Hold a pilot's camera in the nose of a racing quadcopter, with tilt settings from 10 degrees or less to 45 or more that repeat on every aircraft. The datum is the deck, midway between two standoffs 5 mm thick and 33 mm apart. A roof plate lies 35 mm up; it has a 9 mm wide ear round each standoff and a 24 mm notch between them that ends 11.5 mm behind. The camera's case is 26 mm wide and 25 high. On its sides are 5 mm pivot bosses, 28.8 mm over their ends, with M2 threads. From the pivot axis the case reaches 5 mm back and 4 mm forward, then tapers to a 14.5 mm lens holder, whose lock ring ends 15 mm forward; a 12.5 mm lens barrel reaches 24.5 mm forward. The camera weighs 12 g and crashes often. No rubber-like material is to hand; 300 a year.

Repeatable settings call for clicks, and the lens barrel can do the clicking. The front is a hood curved about the pivot, with a slot of four scallops at 5, 20, 35 and 50 degrees. It is printed upright in PETG, which is too stiff for a solid slot, so the flanks are leaves, 1.8 mm thick at their free edge and 0.9 mm where the scallops open at the root. The print needs supports under the leaves, whose lower tips start in the air 13 mm over the floor, and under the crown, which juts 6.6 mm to the rear of the columns. At their free edge the scallops are 12.42 mm and squeeze the lens, and the cusps bite 0.34 mm a side. At the stiff roots the scallops open to 14.2 mm and clear it.

The pivot is 15 mm up: the case's corner swings at 13.5 mm, inside a 13.8 mm hollow over a 1.2 mm floor. The bosses slide in from the rear, and M2 screws clamp the cheeks on them. Three ribs a column grip the standoffs. The columns, and the hood's shoulders under the ears, are 35.2 mm tall and are clamped by the roof plate, and the crown passes the notch with 0.2 mm a side. A print's height varies by some 0.1 mm, which could swallow a squeeze of 0.04 mm and leave the mount loose under the roof; of 0.2 mm at least 0.1 mm is left. At most the squeeze is 0.3 mm, 0.9% of the height, which PETG bears.

The part in build123d (millimetres):

```python
"""Camera mount. Stands on the deck, z = 0, with the nose toward -y; the brief's datum, midway between the two standoffs, is at y = -71.5. The hood is an arc about the camera's pivot; the lens clicks into four scallops."""

from math import cos, hypot, radians, sin, sqrt
from build123d import *

TOP_T = 2
BODY_W = 42
POST_D, POST_L, POST_X = 5, 35, 16.5
POST_ROWS = (-71.5, -32.5, 27, 66.5)
EAR_W = 9
NOTCH_Y = -60
WINDOW_R = 2.5
PIVOT_Y, PIVOT_H = -54.5, 15
TILTS = (5, 20, 35, 50)
HOOD_R, HOOD_T, HOOD_W, HOOD_EDGE = 24.5, 3, 29, 2
FOOT_Y, FOOT_H, FOOT_TURN, FOOT_R = -84, 2, 8, 3
CHEEK_IN, CHEEK_OUT, CHEEK_EDGE = 13.3, 16.5, 1
CHEEK = ((-69, 0), (-44.5, 0), (-49.5, 20), (-69, 32))
CHEEK_R, CHEEK_WINDOW = 8, ((-66, 4), (-56.5, 4), (-66, 15))
COLUMN_D, COLUMN_BORE, COLUMN_CUT = 9, 5.4, (7.2, 13)
RIBS, RIB_D, RIB_LEAD, CRUSH = 3, 1.2, 1, 0.04  # ribs in the bores grip the standoffs
CLAMP = 0.2  # the columns stand this far over the standoffs, more than a print's height varies, so that the top plate clamps the mount
FLOOR_T, MOUNT_PLAY = 1.2, 0.2
MOUTH_D, FLOOR_BAR = 16, 4
LEAF_T, LEAF_R, LEAF_ROOT, LEAF_TOP, CLICK, CLICK_L = 1.8, 16, 23, 64, 0.3, 2.5  # the slot's flanks are thin leaves, as the print is stiffer than TPU
LEAF_END, LEAF_START = 0.7, 8  # a leaf's lower end: its tip lies this far under the pivot, its root this many degrees over it
LENS_D = 12.5
NUB_D = 5
NUB_X = 14.4
PAN_SEAT = 15.8
M2_CLEAR = 2.2
WASHER_D = 5
POSTS = [(side * POST_X, y) for y in POST_ROWS for side in (1, -1)]
UP = (Align.CENTER, Align.CENTER, Align.MIN)
DOWN = (Align.CENTER, Align.CENTER, Align.MAX)


def nearest(vertices, x, y):
    return min(vertices, key=lambda v: hypot(v.X - x, v.Y - y))


def on_hood(radius, angle):
    return PIVOT_Y - radius * cos(radians(angle)), PIVOT_H + radius * sin(radians(angle))

height, ceiling, back, inner = POST_L + CLAMP, CHEEK[-1][1], NOTCH_Y - 2 * MOUNT_PLAY, HOOD_R - HOOD_T
crest = (back, PIVOT_H + sqrt(HOOD_R ** 2 - (back - PIVOT_Y) ** 2))
wall, room, leaf = POST_ROWS[0] + COLUMN_D / 2, POST_X - COLUMN_D / 2 - 1, LENS_D / 2 - CRUSH
step = radians(TILTS[1] - TILTS[0]) / 2
sights = [Plane((0, PIVOT_Y, PIVOT_H), x_dir=(1, 0, 0), z_dir=(0, -cos(radians(a)), sin(radians(a)))) for a in TILTS]
with BuildPart() as mount:
    # hood, with its flared foot
    with BuildSketch(Plane.YZ):
        with BuildLine():
            arc = ThreePointArc(crest, on_hood(HOOD_R, TILTS[1]), on_hood(HOOD_R, FOOT_TURN))
            foot = TangentArc(arc @ 1, (FOOT_Y, FOOT_H), tangent=arc % 1)
            Polyline(foot @ 1, (FOOT_Y, 0), (wall, 0), (wall, ceiling), (back, ceiling), crest)
        make_face()
    extrude(amount=HOOD_W / 2, both=True)
    fillet([e for e in mount.edges().filter_by(GeomType.CIRCLE)], HOOD_EDGE)
    with BuildSketch():
        with Locations((0, FOOT_Y)):
            Rectangle(2 * HOOD_W, 2 * FOOT_R)
            RectangleRounded(HOOD_W, HOOD_W, FOOT_R, align=(Align.CENTER, Align.MIN), mode=Mode.SUBTRACT)
    extrude(amount=PIVOT_H, mode=Mode.SUBTRACT)
    # columns, cheeks and floor
    with Locations(*POSTS[:2]):
        Cylinder(COLUMN_D / 2, height, align=UP)
    with BuildSketch(Plane.YZ) as cheek:
        Polygon(*CHEEK, align=None)
        fillet(nearest(cheek.vertices(), *CHEEK[2]), CHEEK_R)
    extrude(amount=CHEEK_OUT, both=True)
    fillet(mount.edges().filter_by(lambda e: abs(abs(e.center().X) - CHEEK_OUT) < 0.01 and e.center().Y > wall and e.center().Z > 1), CHEEK_EDGE)
    with BuildSketch(Plane.YZ) as window:
        Polygon(*CHEEK_WINDOW, align=None)
        fillet(window.vertices(), 1.2)
    extrude(amount=BODY_W, both=True, mode=Mode.SUBTRACT)
    # the ears of the top plate lie beside the hood
    with BuildSketch(Plane.XY.offset(height)):
        with Locations((0, back)):
            Rectangle(2 * BODY_W, BODY_W)
            RectangleRounded(BODY_W - 2 * (EAR_W + MOUNT_PLAY), BODY_W, WINDOW_R + 0.5, align=(Align.CENTER, Align.MAX), mode=Mode.SUBTRACT)
    extrude(amount=4 * TOP_T, mode=Mode.SUBTRACT)
    # room for the camera's case, and for its lens between the leaves
    with BuildSketch(Plane.YZ):
        with Locations((PIVOT_Y, PIVOT_H)):
            Circle(PIVOT_H - FLOOR_T)
        with Locations((wall, FLOOR_T)):
            Rectangle(BODY_W, ceiling - FLOOR_T, align=(Align.MIN, Align.MIN))
    extrude(amount=CHEEK_IN, both=True, mode=Mode.SUBTRACT)
    with BuildSketch(Plane.YZ):  # the leaves reach into that room, past the top scallop
        with Locations((PIVOT_Y, PIVOT_H)):
            Circle(LEAF_ROOT + HOOD_T / 4)
        Polygon((PIVOT_Y, PIVOT_H), on_hood(2 * HOOD_R, LEAF_TOP), on_hood(2 * HOOD_R, TILTS[1]), align=None, mode=Mode.INTERSECT)
    extrude(amount=leaf + LEAF_T, both=True)
    for radius, start, width in ((LEAF_R, -room, 2 * room), (LEAF_ROOT, leaf + LEAF_T, room - leaf - LEAF_T), (LEAF_ROOT, -room, room - leaf - LEAF_T),
                                 (inner, CLICK - leaf, 2 * (leaf - CLICK))):
        with BuildSketch(Plane.YZ.offset(start)):
            with Locations((PIVOT_Y, PIVOT_H)):
                Circle(radius)
            with Locations((0, FLOOR_T)):
                Rectangle(-4 * FOOT_Y, PIVOT_H, align=(Align.CENTER, Align.MAX), mode=Mode.SUBTRACT)
        extrude(amount=width, mode=Mode.SUBTRACT)
    with BuildSketch(Plane.YZ.offset(leaf - CLICK), Plane.YZ.offset(-room)):  # the leaves end free below the lowest scallop, slanting up to where their root is thin
        Polygon((PIVOT_Y, FLOOR_T), (PIVOT_Y, PIVOT_H - LEAF_END), (PIVOT_Y - LEAF_R, PIVOT_H - LEAF_END), on_hood(LEAF_ROOT, LEAF_START), (FOOT_Y, FLOOR_T), align=None)
        with Locations((PIVOT_Y, PIVOT_H)):
            Circle(LEAF_ROOT, mode=Mode.INTERSECT)
    extrude(amount=room - leaf + CLICK, mode=Mode.SUBTRACT)
    with BuildSketch():  # the floor is a frame
        with Locations((0, CHEEK[1][0] - FLOOR_BAR)):
            RectangleRounded(2 * (leaf - CLICK), CHEEK[1][0] - FLOOR_BAR - PIVOT_Y + LEAF_R, 2, align=(Align.CENTER, Align.MAX))
    extrude(amount=FLOOR_T, mode=Mode.SUBTRACT)
    # scalloped slot: each scallop squeezes the lens, and each cusp catches it, at the free edge of the leaves; their stiff roots stay clear of it
    free, clear = hypot(leaf, inner * sin(step)), hypot(LENS_D / 2 + MOUNT_PLAY, LEAF_ROOT * sin(step))
    for sight in sights:
        with BuildSketch(Plane(sight.origin, x_dir=sight.x_dir, z_dir=-sight.y_dir)):
            Polygon((0, LEAF_R - 3), (leaf, LEAF_R - 3), (leaf, LEAF_R), (free, LEAF_R + CLICK_L), (clear, LEAF_ROOT + 0.1), (MOUTH_D / 2, HOOD_R + 0.4),
                    (MOUTH_D / 2, HOOD_R + 3), (0, HOOD_R + 3), align=None)
        revolve(axis=Axis(sight.origin, sight.z_dir), mode=Mode.SUBTRACT)
    # seats of the nubs, open to the rear in line with the lowest scallop, and the side screws
    with BuildSketch(Plane.YZ):
        SlotCenterPoint(on_hood(-PIVOT_H, TILTS[0]), (PIVOT_Y, PIVOT_H), NUB_D + MOUNT_PLAY)
    extrude(amount=NUB_X, both=True, mode=Mode.SUBTRACT)
    with Locations(*[Plane((side * CHEEK_OUT, PIVOT_Y, PIVOT_H), z_dir=(side, 0, 0)) for side in (1, -1)]):
        CounterBoreHole(M2_CLEAR / 2, WASHER_D / 2 + 0.3, CHEEK_OUT - PAN_SEAT, depth=CHEEK_OUT - CHEEK_IN)
    # bores for the standoffs, each with three crush ribs and a relief cut
    with Locations(*POSTS[:2]):
        Cylinder(COLUMN_BORE / 2, height, align=UP, mode=Mode.SUBTRACT)
    for x, y in POSTS[:2]:
        with Locations((x, y, RIB_LEAD)):
            with PolarLocations((POST_D + RIB_D) / 2 - CRUSH, RIBS, 180 * (x > 0)):
                Cylinder(RIB_D / 2, height - RIB_LEAD, align=UP)
                Cone(RIB_D / 4, RIB_D / 2, RIB_LEAD, align=DOWN)
    with BuildSketch(Plane.XZ.offset(-POST_ROWS[0])):
        with Locations(*[(side * (CHEEK_OUT + 0.3 + COLUMN_CUT[0]), height / 2) for side in (1, -1)]):
            Ellipse(*COLUMN_CUT)
    extrude(amount=COLUMN_D, both=True, mode=Mode.SUBTRACT)

result = mount.part
```
